A classroom robot rests its nose on one roller that doesn't swivel, so in a turn on the spot the roller slides sideways at up to 0.5 m/s. This part is its running skin, formed on an acetal core. The core is a 2.6 mm rod with three discs, 7.2, 8.6 and 7.2 mm across, 3.2 mm apart and centred on the roller's middle.

The axis runs 6.1 mm above the floor. The bracket's cheeks stand 11.8 mm either side of the middle, and its rear wall passes 6.5 mm above the axis at the centre. A hand on the nose adds up to 48 N. Floors and printed paper tracks must not be marked. Yearly need: 60,000.

Sliding is this part's normal work, so it needs low friction and no sharp edge. I choose acetal, injection moulded over the core as a second shot. The discs then sit inside the crown, and the skin is only about 1.4 to 1.8 mm thick over them, where a solid 12 mm ball would have voids.

The axis height sets the crown at 12.2 mm across. It is rounded to 7.8 mm radius along the axis, so the floor meets a smooth curve when the nose slides over a paper edge. Straight flanks fall at 33 degrees into hollow knees of 6 mm radius. This saves material where nothing touches the floor, and stays clear of the bracket's arch.

The body is 23 mm long, which leaves 0.3 mm to each cheek. Its ends are 4.2 mm across, so 0.8 mm of skin surrounds the rod and forms a shoulder that limits end play.

The model, in build123d:

```python
"""Roller. In one shot the crown would be 12 thick and have voids: it is a second shot over its axle"""

import math
from build123d import *

ROOT_R = 0.4  # in the mouldings' inside corners
ROLLER_D = 12.2
ROLLER_END_D = 4.2
ROLLER_BODY_L = 23
ROLLER_CROWN_R, ROLLER_SLOPE, ROLLER_KNEE_D, ROLLER_KNEE_R = 7.8, 33, 5.2, 6
ROLLER_PIN_D, ROLLER_L, ROLLER_CHAMFER = 2.6, 30, 0.3
FIN_D, FIN_PITCH, FIN_T, FIN_DRAFT = (7.2, 8.6, 7.2), 3.2, 1.2, 3  # on the axle, under the roller's skin
PITCH = 2.54


def row(count, pitch=PITCH):
    return [(k - (count - 1) / 2) * pitch for k in range(count)]


def make_roller_axle():
    """Lies along x. Its fins fill the crown, so that the roller that is moulded over them has thin and even walls."""
    pin = ROLLER_PIN_D / 2
    with BuildPart() as axle:
        with BuildSketch() as section:
            Rectangle(ROLLER_L, pin, align=(Align.CENTER, Align.MIN))
            chamfer(section.vertices().group_by(Axis.Y)[-1], ROLLER_CHAMFER)
            for x, diameter in zip(row(len(FIN_D), FIN_PITCH), FIN_D):
                root = FIN_T + diameter * math.tan(math.radians(FIN_DRAFT))
                with Locations((x, 0)):
                    Trapezoid(root, diameter / 2, 90 - FIN_DRAFT, align=(Align.CENTER, Align.MIN))
            fillet([v for v in section.vertices() if v.Y > pin - 0.01 and abs(v.X) < ROLLER_BODY_L / 2], ROOT_R)
        revolve(axis=Axis.X)
    return axle.part


def roller_outside():
    """Crown, straight flanks and hollow knees, about x."""
    shoulder, slope = ROLLER_BODY_L / 2, math.radians(ROLLER_SLOPE)
    peak = ROLLER_D / 2 + ROLLER_CROWN_R * (1 / math.cos(slope) - 1)
    knee = (peak - ROLLER_KNEE_D / 2) / math.tan(slope)
    half = [(shoulder, 0), (shoulder, ROLLER_END_D / 2), (knee, ROLLER_KNEE_D / 2)]
    with BuildPart() as outside:
        with BuildSketch() as section:
            Polygon(*half, (0, peak), *[(-x, r) for x, r in reversed(half)], align=None)
            fillet(section.vertices().group_by(Axis.Y)[-2], ROLLER_KNEE_R)
            fillet(section.vertices().group_by(Axis.Y)[-1], ROLLER_CROWN_R)
        revolve(axis=Axis.X)
    return outside.part


with BuildPart() as roller:
    add(roller_outside())
    add(make_roller_axle(), mode=Mode.SUBTRACT)

result = roller.part
```
